The reducer that tilts a robot's wrist drives it through this part, 400 a year; torque is 34 N m, 74 at peak. Distances run outward from the wrist's centre. The aluminium wrist has an 86 mm bore from 20.5 to 40, narrowing to 67 down to a face at 18. That face has a 44 mm opening into the gear's room, and ten M4 threads on a 52 circle: twelve even places, the two nearest the tool left empty. The reducer's thin cup has a 32 mm boss whose end lies at 22.7, with eight M5 screws on 24 and two 3 mm dowels on 27. A bearing 60 x 78 x 10 starts at 25; its outer ring turns with the wrist. A lip seal 70 x 78 x 5 ends at 41. Cup and bearing must share one centre, warm or cold. Grease must pass inward but not leak out round the bore. A gear turns up to 16.1.

The turning outer ring needs a press fit that lasts. Held in aluminium with 0.02 mm of grip, a 78 mm ring would come loose after about 20 K of warming. So a hub of C45 carries it, turned from both ends. The bearing's seat and the cup's 32 mm pilot are ground in one holding, which gives them one centre.

Ten M4 screws, their heads sunk 3.5 mm into the floor inside the bearing, tie it to the wrist. At about 4.2 kN each and with greasy faces they hold 10 × 4,200 × 0.1 × 0.026 = 109 N m, above the 74.

The cup's M5 threads go right through. A 33 mm boss on the inner face deepens them to 6.2 mm and stops 0.4 mm short of the gear, which is tight. Dowel holes back up those screws.

Two 4 mm holes pass the grease, and an O-ring groove in the 86 mm spigot seals the bore.

The model, in build123d:

```python
"""J5 output hub."""

import math
from typing import NamedTuple
from build123d import *

UP, DOWN, FAR, NEAR, REAR, FRONT = (Vector(v) for v in ((0, 0, 1), (0, 0, -1), (0, 1, 0), (0, -1, 0), (1, 0, 0), (-1, 0, 0)))
BELOW = (Align.CENTER, Align.CENTER, Align.MAX)
LEAD_IN = 0.5  # chamfer on pilots and bearing seats
RAMP_L, RAMP_ANGLE = 2.5, 30  # lead-in of a bore that an O-ring is pushed into; the angle is the chamfer mill's
SLIP = 0.04
PRESS = 0.02
PITCH = {3: 0.5, 4: 0.7, 5: 0.8, 6: 1, 8: 1.25, 10: 1.5, 16: 2}
TAP_DRILL = {3: 2.5, 4: 3.3, 5: 4.2, 6: 5, 8: 6.8, 10: 8.5}
CLEAR = {3: 3.4, 4: 4.5, 5: 5.5, 6: 6.6, 8: 9, 10: 11}


class Holes(NamedTuple):
    """A pattern of like holes: their mouths, the way out of the metal, the size and the full depth."""
    at: list
    way: Vector
    d: float
    depth: float
    kind: str = "blind"  # blind, through, reamed, reamed through, tapped, tapped through
    pitch: float = 0  # of a fine thread


class Bore(NamedTuple):
    """A round recess from its mouth inward; one that fits a pilot or a bearing has a lead-in, and a long one if an O-ring passes it."""
    at: Vector
    way: Vector
    d: float
    depth: float
    fit: bool = False
    ramp: bool = False


class Gland(NamedTuple):
    """An O-ring's cord, and the groove that it lies in."""
    cord: float
    width: float
    depth: float


def facing(at, way, x=None):
    """A place whose z points along way."""
    return Plane(origin=at, z_dir=way, x_dir=x or (FAR if abs(way.X) > 0.9 else REAR)).location


def circle_of(centre, way, pcd, count, start=0):
    """The points of a bolt circle."""
    return [(facing(centre, way) * Rot(0, 0, start + 360 * k / count) * Pos(pcd / 2, 0, 0)).position for k in range(count)]


FLEX_L = 28.8
FLEX_BOSS_D = 32
FLEX_PCD = 24
FLEX_SCREWS = 8
FLEX_M = 5
FLEX_PIN = (3, 8)
FLEX_PIN_PCD = 27
THICK_RING = Gland(3, 4, 2.4)
THIN_RING = Gland(1.5, 2, 1.15)
WRIST_WALL_Y = 16.5
SPLINE_TOP = 51.5
J5_BEARING_Y = 25
OUTPUT_HUB_D, OUTPUT_HUB_Y, OUTPUT_FOOT_D, OUTPUT_FOOT_Y, OUTPUT_BOSS_D = 86, (21, 41), 66, 18, 33  # the steel hub between the J5 reducer and the wrist
OUTPUT_PCD, OUTPUT_GREASE_R, OUTPUT_GROOVE_Y = 52, 19.5, 23.5  # its screws, its two grease ways and its O-ring
B6812 = (60, 78, 10)


def drill(*patterns):
    """Cuts hole patterns into the part that is being built; a blind thread has its core hole below it."""
    for h in patterns:
        with Locations(*[facing(p, h.way) for p in h.at]):
            Cylinder(h.d / 2, h.depth, align=BELOW, mode=Mode.SUBTRACT)
            if h.kind == "tapped":
                Cylinder(core_d(h) / 2, h.depth + 2 * (h.pitch or PITCH[h.d]), align=BELOW, mode=Mode.SUBTRACT)


def core_d(h):
    return h.d - h.pitch if h.pitch else TAP_DRILL[h.d]


def lead_in(b):
    """The width and the length of a bore's lead-in."""
    return (RAMP_L * math.tan(math.radians(RAMP_ANGLE)), RAMP_L) if b.ramp else (LEAD_IN, LEAD_IN)


def bore(*bores):
    """Cuts round recesses into the part that is being built."""
    for b in bores:
        with Locations(facing(b.at, b.way)):
            Cylinder(b.d / 2, b.depth, align=BELOW, mode=Mode.SUBTRACT)
            if b.fit:
                width, length = lead_in(b)
                Cone(b.d / 2, b.d / 2 + width, length, align=BELOW, mode=Mode.SUBTRACT)


def outline(*points, radius=0):
    """A closed sketch through points, its corners rounded."""
    with BuildSketch() as sketch:
        with BuildLine():
            Polyline(*points, close=True)
        make_face()
        if radius:
            fillet(sketch.vertices(), radius)
    return sketch.sketch


def turned(*profile):
    """The half section of a round piece about z, from (diameter, z) points."""
    return Plane.XZ * outline(*[(d / 2, z) for d, z in profile])


OUTPUT_HOLES = Holes([p for p in circle_of(FAR * OUTPUT_FOOT_Y, FAR, OUTPUT_PCD, 12, 15) if p.Z > -0.45 * OUTPUT_PCD], FAR, 4, 10.5, "tapped")  # the wrist's threads, in a frame whose y runs outward and whose z points away from the tool; the two places nearest the tool stay empty


def revolved(profile):
    revolve(turned(*profile), axis=Axis.Z)


def o_ring_groove(d, z, gland=THICK_RING):
    """Cuts the groove of an O-ring into a spigot."""
    root, half = d - 2 * gland.depth, gland.width / 2
    revolve(turned((root, z - half), (d + 2, z - half), (d + 2, z + half), (root, z + half)), axis=Axis.Z, mode=Mode.SUBTRACT)


C = LEAD_IN
FLEX_Y, HUB_FLOOR_Y = SPLINE_TOP - FLEX_L, J5_BEARING_Y - 0.5
OUTPUT_SPIGOT = OUTPUT_HUB_D - SLIP / 2
OUTPUT_OUTSIDE = [(OUTPUT_BOSS_D, WRIST_WALL_Y), (OUTPUT_BOSS_D, OUTPUT_FOOT_Y), (OUTPUT_FOOT_D, OUTPUT_FOOT_Y), (OUTPUT_FOOT_D, OUTPUT_HUB_Y[0]), (OUTPUT_SPIGOT - 2 * C, OUTPUT_HUB_Y[0]), (OUTPUT_SPIGOT, OUTPUT_HUB_Y[0] + C),
                  (OUTPUT_SPIGOT, OUTPUT_HUB_Y[1])]
OUTPUT_BORES = [Bore(UP * OUTPUT_HUB_Y[1], UP, B6812[1] - PRESS, OUTPUT_HUB_Y[1] - J5_BEARING_Y, True), Bore(UP * J5_BEARING_Y, UP, B6812[1] - 5, J5_BEARING_Y - HUB_FLOOR_Y),
                Bore(UP * HUB_FLOOR_Y, UP, FLEX_BOSS_D, HUB_FLOOR_Y - FLEX_Y, True)]
OUTPUT_SINKS = Holes([Vector(p.X, -p.Z, HUB_FLOOR_Y) for p in OUTPUT_HOLES.at], UP, 8, HUB_FLOOR_Y - OUTPUT_HUB_Y[0])
OUTPUT_THROUGH = Holes(OUTPUT_SINKS.at, UP, CLEAR[4], HUB_FLOOR_Y - OUTPUT_FOOT_Y, "through")
OUTPUT_GREASE_WAYS = Holes(circle_of(UP * HUB_FLOOR_Y, UP, 2 * OUTPUT_GREASE_R, 2), UP, 4, HUB_FLOOR_Y - OUTPUT_FOOT_Y, "through")  # into the gear's room
FLEX_HOLES = Holes(circle_of(UP * FLEX_Y, UP, FLEX_PCD, FLEX_SCREWS, 180 / FLEX_SCREWS), UP, FLEX_M, FLEX_Y - WRIST_WALL_Y, "tapped through")
FLEX_PIN_HOLES = Holes(circle_of(UP * FLEX_Y, UP, FLEX_PIN_PCD, 2, 90), UP, FLEX_PIN[0] - PRESS, FLEX_PIN[1] / 2, "reamed")

with BuildPart() as hub:
    revolved([(0, WRIST_WALL_Y), *OUTPUT_OUTSIDE, (0, OUTPUT_HUB_Y[1])])
    bore(*OUTPUT_BORES)
    o_ring_groove(OUTPUT_HUB_D, OUTPUT_GROOVE_Y, THIN_RING)
    drill(OUTPUT_SINKS, OUTPUT_THROUGH, OUTPUT_GREASE_WAYS, FLEX_HOLES, FLEX_PIN_HOLES)

result = hub.part
```
